Every time a gripper tilts, a cylinder pushes and pulls with 2.8 kN on the pin asked for here. The pin crosses two 8 mm cheeks, 64 mm apart, through 12 mm holes; between them sit the cylinder's 16 mm wide ball and, on each side, a spacer that fills the gap, 24 mm long, 18 mm in diameter and bored 12.2 mm. An M12 lock nut, 14.4 mm high, goes on one end, and in the other cheek an M6 thread lies 13 mm from the pin's axis, for a screw that keeps the pin from turning. It works indoors, once a minute for ten years, and ten are needed a year.

As a loose beam, a 12 mm pin would bend at about 44 N·m / 0.17 cm³ = 260 MPa and reverse at every tilt. So I make it a clamping bolt: at 45 N·m the nut presses cheeks, spacers and ball together with about 19 kN. That puts 136 MPa on the spacers, more than the 77 MPa with which bending tries to open them, so the whole stack carries the load.

The pin is turned from 42CrMo4, which bears the clamping tension of some 220 MPa. Its shank is 11.98 mm for a close fit. It is 98 mm long: 80 through the stack and 18 for the nut, with the last 20 threaded.

A 42 mm head, 6 mm thick, has room for the keeper screw's 6.6 mm hole, so the pin can't turn while the nut is tightened.

The model, in FreeCAD:

```python
"""Crank pin. Its head bears on z = 0, and its end is threaded for the nut."""

import FreeCAD as App
import Part
from FreeCAD import Vector

CLEAR = {5: 5.5, 6: 6.6, 8: 9, 10: 11, 12: 13.5, 16: 17.5, 20: 24}  # clearance holes
LEAD_IN = 1  # chamfer on bores, spigots and shaft ends
SLIDING = 0.02
CHEEK_T = 8
PIN_HEAD, PIN_HEAD_T, KEEPER = {12: 42, 25: 52, 30: 57}, 6, {12: (0, -13), 25: (0, -20), 30: (0, -23)}  # a screw through the head keeps each pin from turning
SMALL_END_BORE = 12  # ISO 12240-4, series K
TILT_GAP = 64
CRANK_NUT_END = 18
CRANK_GRIP = TILT_GAP + 2 * CHEEK_T
CRANK_PIN_L = CRANK_GRIP + CRANK_NUT_END


def half_section(*points):
    """Half of a turned section, from (diameter, z) points."""
    corners = [Vector(d / 2, 0, z) for d, z in points]
    return Part.Face(Part.makePolygon(corners + corners[:1]))


d = SMALL_END_BORE
shank, head = d - SLIDING, PIN_HEAD[d]
pin = half_section(
    (0, PIN_HEAD_T),
    (head - 2 * LEAD_IN, PIN_HEAD_T),
    (head, PIN_HEAD_T - LEAD_IN),
    (head, 0),
    (shank, 0),
    (shank, -CRANK_PIN_L + LEAD_IN),
    (shank - 2 * LEAD_IN, -CRANK_PIN_L),
    (0, -CRANK_PIN_L),
).revolve(Vector(0, 0, 0), Vector(0, 0, 1), 360)
x, y = KEEPER[d]
pin = pin.cut(Part.makeCylinder(CLEAR[6] / 2, PIN_HEAD_T + 2, Vector(x, y, -1)))

result = pin
Part.show(result)
```
